A grapple tine rocks on a fixed stainless pin, and each of its two side plates needs a bearing there.

- Side plate: stainless, 1.21 mm thick, with a reamed 5 mm hole. The two plates measure 9.82 mm over their outsides.
- Pin: 3.46 mm, stainless.
- The tine swings between two stainless ears, 10.92 mm apart. Plate and ear must not rub on each other, and about 0.5 mm of total side play should remain.
- Motion: 60 degrees, about once a second at most.
- Load on one bearing: up to 126 N radially, and 10 N toward the ear.
- Grit and water, with an occasional drop of oil.
- It must be replaceable.
- 2,000 a year.

Stainless rocking on stainless would gall, both on the pin and against the ear, so this part has to cover both places. A flanged bush in phosphor bronze does it in one turned piece.

The outside is 5.03 mm, a 0.03 mm press in the 5 mm hole, so it can be pushed out again. The flange, 7 mm across and 0.3 mm thick, lies outside the plate. Two flanges take 0.6 of the 1.1 mm between tine and ears and leave the 0.5 mm of play.

The bore finishes at 3.5 mm, 0.04 mm over the pin. It runs through plate and flange, 1.36 mm without its chamfer: 126 / (3.5 x 1.36) = 26 MPa. Bronze carries that at this slow rocking, but the wear in grit has to be tested.

The model, in FreeCAD:

```python
"""Pivot bush."""

import FreeCAD as App
import Part
from FreeCAD import Vector

PLATE = 1.21
PRESS = 0.03  # goes on a bronze bush, whose bore is reamed so much over and closes to size when pressed in
EDGE = 0.15  # broken edge of small turned pieces
TINE_PIN = 3.5
BUSH_D, BUSH_FLANGE_D, BUSH_FLANGE = 5, 7, 0.3


def half_section(points):
    """The face to revolve about Z, from (radius, z) corners."""
    corners = [Vector(r, 0, z) for r, z in points]
    return Part.Face(Part.makePolygon(corners + corners[:1]))


def bush_outline(seat, length, flange_d, flange):
    """A flanged bush from its seat's end down; the flange lies under z = 0."""
    r = seat / 2
    return [(r - EDGE, length), (r, length - EDGE), (r, 0), (flange_d / 2, 0), (flange_d / 2, -flange)]


def flanged_bush(bore, seat, length, flange_d, flange):
    inside = [(bore / 2, -flange), (bore / 2, length - EDGE), (bore / 2 + EDGE, length)]
    section = half_section(bush_outline(seat, length, flange_d, flange) + inside)
    return section.revolve(Vector(0, 0, 0), Vector(0, 0, 1), 360)


PIVOT_BUSH = (TINE_PIN, BUSH_D + PRESS, PLATE, BUSH_FLANGE_D, BUSH_FLANGE)

result = flanged_bush(*PIVOT_BUSH)
Part.show(result)
```
